An air cylinder's middle stage needs a soft stop at each end of its stroke.

- The stage runs in a 35 mm bore.
- At the outer end the stop sits around a piston neck 28.9 mm in diameter and meets a metal ring of 31.5 mm bore.
- At the inner end an identical stop lies on a flat annular face, 25 mm inside and 34.5 mm outside, and meets a flat piston.
- Each impact brings about 0.4 J, which should be taken within 1.5 mm.
- The stop must never rub on the bore.
- Greased seals run nearby, in compressed air.
- 120 a year, two in each cylinder.

Taking 0.4 J in 1 mm means a peak force of about 2 x 0.4 / 0.001 = 800 N, which the metal parts bear easily. A steel spring would need more length than a solid rubber ring, so I use a flat ring of hard NBR, which also stands grease.

At 4 mm thick, 1 mm of travel is a quarter of its height. Squeezed rubber must go somewhere: the outside is 33.5 mm, which leaves 0.75 mm all round for it to bulge before it touches the bore. The 29 mm hole slips over the piston's neck with room for adhesive.

The metal ring at the outer end meets only the outermost 1 mm of the rubber, about 100 mm², so that end is the harder worked and the one to test.

The ring is cut from sheet by laser, with no mould, and the same piece serves both ends.

The part in build123d (millimetres):

```python
"""Second buffer."""

import math
from build123d import *

def polar(radius, angle, centre=(0, 0)):
    return centre[0] + radius * math.cos(math.radians(angle)), centre[1] + radius * math.sin(math.radians(angle))


def bearing_to(a, b):
    """The direction from a to b, in degrees."""
    return math.degrees(math.atan2(b[1] - a[1], b[0] - a[0]))


BUFFER_T = 4
STAGES = [(45, 40, 42, 38, 35, 525, 39, 30), (30, 25, 27, 23, 20, 488, 12, 12)]
BUFFERS = {50: (48.5, 44), 35: (33.5, 29), 20: (18.5, 13)}


def outline(points, plane=Plane.XY):
    """A polygon; a third number rounds that corner."""
    with BuildSketch(plane) as sketch:
        area = sum(a[0] * b[1] - b[0] * a[1] for a, b in zip(points, points[1:] + points[:1]))
        Polygon(*[p[:2] for p in (points if area > 0 else points[::-1])], align=None)
        for p in points:
            if len(p) > 2 and p[2]:
                fillet(sketch.vertices().sort_by_distance((p[0], p[1], 0))[0], p[2])
    return sketch.sketch


def turned(steps, mode=Mode.ADD):
    """A body of revolution about z from (diameter, z) round its section; a third number breaks that corner."""
    points = []
    for k, (d, z, *edge) in enumerate(steps):
        near = [steps[k - 1], steps[(k + 1) % len(steps)]]
        points += [polar(edge[0], bearing_to((d / 2, z), (n[0] / 2, n[1])), (d / 2, z)) for n in near] if edge else [(d / 2, z)]
    revolve(outline(points, Plane.XZ), Axis.Z, mode=mode)


def ring(outside, bore, z0, z1, mode=Mode.ADD):
    turned([(bore, z0), (outside, z0), (outside, z1), (bore, z1)], mode)


def make_washer(bore, outside, thickness):
    with BuildPart() as washer:
        ring(outside, bore, 0, thickness)
    return washer.part


bore = STAGES[0][4]

result = make_washer(*BUFFERS[bore][::-1], BUFFER_T)
```
